The tilting wrist of our robot hangs on a gear at its right side. At the left it needs a fixed pivot in the fork's cheek, and a cable hub has to turn inside that pivot.

Datum is the outer face of the cheek; go inward from there. The cheek has a 43 bore and is 7 thick, with four M3 threads in its outer face on a 51 circle. The wrist's side begins at 9. Flush with it sits a ball bearing, 30 × 42 × 7, in the wrist; a spring washer pushes it outward. The cable hub is 22 across and runs the whole way through. Outside the cheek, a cable case leaves a recess 59 across and 3.2 deep. Farther out the case is 44 across, with an arm 23 wide that runs out between two of the threads. The pivot may get 700 N across when the forearm rolls hard. It must come out without taking the wrist off. 1,500 a year.

The pivot is a flanged sleeve that is pushed in from outside, so it can be drawn out again with the wrist in place. I turn it from C45 bar, drill it and blacken it.

Its sizes follow from the inside out. The bore is 24, which gives the 22 hub 1 mm all round. The journal is 29.98, a sliding fit in the bearing, so the wall is 3. A 33 shoulder bridges the 2 mm gap between cheek and wrist and touches only the bearing's inner ring; the spring washer presses the bearing against it. The 42.96 pilot fills the cheek's bore and carries the load into the casting, so the screws only hold the piece in.

The flange is 58 across and 3 thick, inside the recess for the cable case, with four 3.4 holes. At 700 N the journal bends with 700 × 3.5 mm on a section of about 1,560 mm³, or 1.6 MPa. Strength is no issue here.

CAD program (build123d, mm):

```python
"""Trunnion. z = 0 is the cheek's outer face and +z looks out of the fork, so depths inward are negative. FORK_HALF, FORK_SEAM and WRIST_HALF count from the fork's middle."""

import math
from dataclasses import dataclass, replace
from build123d import *

GAP = 2  # between two links
PILOT_PLAY = 0.04
LEAD_IN = 0.5
PITCH = {2.5: 0.45, 3: 0.5, 4: 0.7, 5: 0.8, 6: 1, 8: 1.25, 12: 1}  # M12 is the fine thread of panel parts
CLEARANCE = {2.5: 2.9, 3: 3.4, 4: 4.5, 5: 5.5, 6: 6.6, 8: 9}
COUNTERBORE = {2.5: 5, 3: 6, 4: 7.5, 5: 9.5, 8: 14}
DRILL_POINT, JIG_POINT = 140, 0.6  # angle of the mill's drills; slope of the 118 degree drills of a jig
FAR = 600
WAYS = {"+X": (1, 0, 0), "-X": (-1, 0, 0), "+Y": (0, 1, 0), "-Y": (0, -1, 0), "+Z": (0, 0, 1), "-Z": (0, 0, -1)}


def sign(way):
    return 1 if way[0] == "+" else -1


def opposite(way):
    return "+-"[way[0] == "+"] + way[1]


def spot(way, point, level):
    place = list(point)
    place.insert("XYZ".index(way[1]), level)
    return Vector(*place)


def face(way, point, level):
    return Plane(spot(way, point, level), x_dir=(0, 1, 0) if way[1] == "X" else (1, 0, 0), z_dir=WAYS[way])


def polar(radius, angle, centre=(0, 0)):
    return centre[0] + radius * math.cos(math.radians(angle)), centre[1] + radius * math.sin(math.radians(angle))


def ring(count, diameter, centre=(0, 0), start=0):
    return tuple(polar(diameter / 2, start + 360 * k / count, centre) for k in range(count))


def spun(profile):
    """The solid that a profile of (radius, z) sweeps about z."""
    return Solid.revolve(Face(Wire.make_polygon([(r, 0, z) for r, z in profile])), 360, Axis.Z)


def outline(way, rect, level, radius=0):
    u0, u1, v0, v1 = rect
    wire = Wire.make_polygon([spot(way, p, level) for p in ((u0, v0), (u1, v0), (u1, v1), (u0, v1))])
    return Face(wire).fillet_2d(radius, Face(wire).vertices()).outer_wire() if radius else wire


@dataclass(frozen=True)
class Round:
    """Round holes from top to floor. how: drill, ream, tap, sink (a counterbore), pocket, seat (a fit with a lead-in) or cast."""
    name: str
    way: str
    points: tuple
    d: float
    top: float
    floor: float
    how: str = "drill"
    cored: bool = False

    @property
    def depth(self):
        return abs(self.top - self.floor)

    @property
    def pilot(self):
        """Diameter and depth of the drill that goes first."""
        if self.how == "tap":
            return round(self.d - PITCH[self.d] + 0.001, 2 if self.d < 3 else 1), self.depth + 2 * PITCH[self.d]
        return (round(self.d - (0.2 if self.d < 13 else 0.5), 1), self.depth + 1) if self.how == "ream" else (self.d, self.depth)

    def solids(self):
        r, (drill, deep) = self.d / 2, self.pilot
        profile = [(0, 0), *([(r + LEAD_IN, 0), (r, -LEAD_IN)] if self.how == "seat" else [(r, 0)]), (r, -self.depth)]
        if self.how in ("tap", "ream"):
            profile += [(drill / 2, -self.depth), (drill / 2, -deep)]
        point = drill / 2 / math.tan(math.radians(DRILL_POINT / 2)) if self.how in ("drill", "tap", "ream") else 0
        hole = spun([*profile, (0, -deep - point)])
        return [face(self.way, p, self.top).location * hole for p in self.points]


@dataclass(frozen=True)
class Screws:
    """A set of screws whose heads look along way. The thread begins at level; grip is what they clamp."""
    name: str
    d: float
    length: float
    way: str
    points: tuple
    level: float
    grip: float
    head: str = "Cap"

    @property
    def seat(self):
        return self.level + sign(self.way) * self.grip

    def tapped(self, through=None):
        depth = through + 2 * PITCH[self.d] if through else math.ceil(self.length - self.grip + 1.5 * PITCH[self.d])
        return Round(f"{self.name} threads", self.way, self.points, self.d, self.level, self.level - sign(self.way) * depth, "tap")

    def drilled(self):
        return Round(f"{self.name} holes", self.way, self.points, CLEARANCE[self.d], self.seat, self.level - sign(self.way) * 0.5)

    def drilled_from_behind(self):
        return Round(f"{self.name} holes", opposite(self.way), self.points, CLEARANCE[self.d], self.level, self.seat + sign(self.way) * 0.5)

    def sunk(self, top):
        return Round(f"{self.name} counterbores", self.way, self.points, COUNTERBORE[self.d], top, self.seat, "sink")

    def moved(self, way, centre, origin):
        """The same set on a unit whose z axis looks along way and whose origin lies at centre and origin."""
        points = tuple((u + centre[0], v + centre[1]) for u, v in self.points)
        return replace(self, way=way if self.way == "+Z" else opposite(way), points=points, level=origin + sign(way) * self.level)


@dataclass(frozen=True)
class Turned:
    """A turned piece from z = top downward: each step is a diameter and the z at which it ends. Outer corners are chamfered."""
    top: float
    outside: tuple
    inside: tuple = ()
    edge: float = 0.4
    grooves: tuple = ()  # diameter, upper z, width
    point: float = 0  # height of a cone at the lower end, which fits a twist drill's point

    def side(self, steps, out):
        points = [(steps[0][0] / 2 - out * self.edge, self.top), (steps[0][0] / 2, self.top - self.edge)]
        for (d, z), (following, _) in zip(steps, steps[1:]):
            r, s = d / 2, following / 2
            edge = self.edge if abs(s - r) > self.edge + 0.25 else abs(s - r)
            points += [(r, z), (s - out * edge, z), (s, z - edge)] if (s - r) * out > 0 else [(r, z + edge), (r - out * edge, z), (s, z)]
        d, z = steps[-1]
        rise, run = (self.point, self.point / JIG_POINT) if self.point else (self.edge, self.edge)
        points += [(d / 2, z + rise), (d / 2 - out * run, z)]
        return [p for k, p in enumerate(points) if not k or math.dist(p, points[k - 1]) > 1e-6]

    def section(self):
        bore = self.side(self.inside, -1) if self.inside else [(0, self.top), (0, self.outside[-1][1])]
        whole = Face(Wire.make_polygon([(r, 0, z) for r, z in self.side(self.outside, 1) + bore[::-1]]))
        return whole.cut(*(Face(outline("+Y", (d / 2, FAR, z - width, z), 0)) for d, z, width in self.grooves)) if self.grooves else whole


def machine(*features):
    """Cuts features from the part that is being built."""
    if features:
        add([solid for feature in features for solid in feature.solids()], mode=Mode.SUBTRACT, clean=False)


FORK_HALF = 38
FORK_SEAM = 45
TRUNNION_BORE = 24
TRUNNION_JOURNAL = 30
TRUNNION_PILOT = 43
TRUNNION_FLANGE = 58
TRUNNION_SCREWS = Screws("trunnion", 3, 8, "+Z", ring(4, 51, start=45), 0, 3)
WRIST_HALF = FORK_HALF - GAP
TRUNNION = Turned(TRUNNION_SCREWS.grip, ((TRUNNION_FLANGE, 0), (TRUNNION_PILOT - PILOT_PLAY, FORK_HALF - FORK_SEAM), (TRUNNION_JOURNAL + 3, WRIST_HALF - FORK_SEAM),
                                         (TRUNNION_JOURNAL - PILOT_PLAY / 2, -15.5)), ((TRUNNION_BORE, -15.5),), 0.6)


def turned(shape, *cuts):
    with BuildPart() as part:
        revolve(shape.section(), Axis.Z)
        machine(*cuts)
    return part.part


def hole(point, d, slot=0, angle=0):
    """A cut hole: its centre, width, and the length and direction over which it is drawn out."""
    return point, d, slot, angle


result = turned(TRUNNION, TRUNNION_SCREWS.drilled())
```
